Behind its deck a rover carries a tray with pump, water and a battery, 250 g in all, on two rails 52 mm apart; six rails are needed a year. From the front deck pin, the second deck pin is 16 mm behind at the same height, and the tray's two pins are 70.4 and 94.4 mm behind and 19.2 mm higher; the load's centre is 106 mm behind. The sprung rear axle moves below, and at full travel its housing comes up to 9 mm above the deck pins' height in the stretch from 50 to 140 mm behind; the pins are slit springs for 4.9 mm bores in layers 8 mm apart, and the rover jolts over soil.

A straight rail would be struck by the axle, so this one runs level for 24 mm, climbs 19.2 mm and runs level again. The climb follows a 3-4-5 triangle, which makes it exactly 24 mm long. The holes therefore keep their 8 mm pitch round both bends.

I print it flat in ABS with a 7.4 x 7.8 mm section, so the layers lie in the plane of bending. At the second deck pin one rail carries 1.23 N x 90 mm = 110 N mm. Across the hole that is about 2.4 MPa, which leaves plenty for jolts.

The deck pins are only 16 mm apart, and their distance scatters. The front one gets a round hole and the other a slot with 0.3 mm each way, which still grips up and down. The holes are drilled and the slot broached after printing, with counterbores for the pins' collars.

The part in FreeCAD (millimetres):

```python
"""Tail rail. A hole and a slot take the two pins from the deck"""

import FreeCAD as App
import Part
from FreeCAD import Vector
from math import dist

PITCH = 8
BEAM_WIDE, BEAM_THICK = 7.4, 7.8
PIN_HOLE = 4.9
COUNTERBORE = 6.2
COUNTERBORE_DEEP = 0.8
PIN_SLOT = 0.3
BEND_RUN, BEND_RISE = 0.8, 0.6  # bent beams follow a 3-4-5 triangle
REAR_LUG = (64, 72, 80)
TAIL_KNEE = (3 * PITCH * (1 + BEND_RISE), 3 * PITCH * BEND_RUN)


def rod(d, z0, z1, spots=((0, 0),)):
    """Round bosses or holes along Z."""
    return [Part.makeCylinder(d / 2, z1 - z0, Vector(x, y, z0)) for x, y in spots]


def stadium(path, z0, z1, wide=BEAM_WIDE):
    """A solid with the outline of a beam along a path."""
    solid = None
    for p, q in zip(path, path[1:]):
        a, b = Vector(p[0], p[1], z0), Vector(q[0], q[1], z0)
        along = (b - a).normalize() * (wide / 2)
        across = Vector(-along.y, along.x, 0)
        outline = Part.Wire([
            Part.LineSegment(a - across, b - across).toShape(),
            Part.Arc(b - across, b + along, b + across).toShape(),
            Part.LineSegment(b + across, a + across).toShape(),
            Part.Arc(a + across, a - along, a - across).toShape(),
        ])
        link = Part.Face(outline).extrude(Vector(0, 0, z1 - z0))
        solid = solid.fuse(link).removeSplitter() if solid else link
    return solid


def pin_holes(shape, spots):
    """Counterbored holes through one beam's thickness."""
    half = BEAM_THICK / 2
    shape = shape.cut(rod(PIN_HOLE, -half, half, spots))
    for z in (-half, half - COUNTERBORE_DEEP):
        shape = shape.cut(rod(COUNTERBORE, z, z + COUNTERBORE_DEEP, spots))
    return shape


def pin_slot(shape, spot):
    """A pin hole drawn out along X: it grips across, and takes up the scatter in the distance to the next pin"""
    x, y = spot
    half, path = BEAM_THICK / 2, [(x - PIN_SLOT, y), (x + PIN_SLOT, y)]
    shape = shape.cut(stadium(path, -half, half, PIN_HOLE))
    for z in (-half, half - COUNTERBORE_DEEP):
        shape = shape.cut(stadium(path, z, z + COUNTERBORE_DEEP, COUNTERBORE))
    return shape


def on_pitch(path):
    """The hole places along a path: its corners, and each pitch between them."""
    spots = [path[0]]
    for a, b in zip(path, path[1:]):
        long = dist(a, b)
        steps = range(1, int(long / PITCH + 0.01))
        spots += [tuple(p + (q - p) * n * PITCH / long for p, q in zip(a, b)) for n in steps] + [b]
    return spots


def pin_spots(path, *but):
    return [p for p in on_pitch(path) if all(dist(p, q) > 1 for q in but)]


def beam(path, blank=()):
    """A beam along path with pin holes on the pitch and no hole at blank."""
    return pin_holes(stadium(path, -BEAM_THICK / 2, BEAM_THICK / 2), pin_spots(path, *blank))


TAIL_RAIL = [(0, 0), (3 * PITCH, 0), TAIL_KNEE, (TAIL_KNEE[0] + 7 * PITCH, TAIL_KNEE[1])]
TAIL_RAIL_SLOT = (REAR_LUG[2] - REAR_LUG[0], 0)

part = beam(TAIL_RAIL, blank=[TAIL_RAIL_SLOT])
part = pin_slot(part, TAIL_RAIL_SLOT)

result = part
Part.show(result)
```
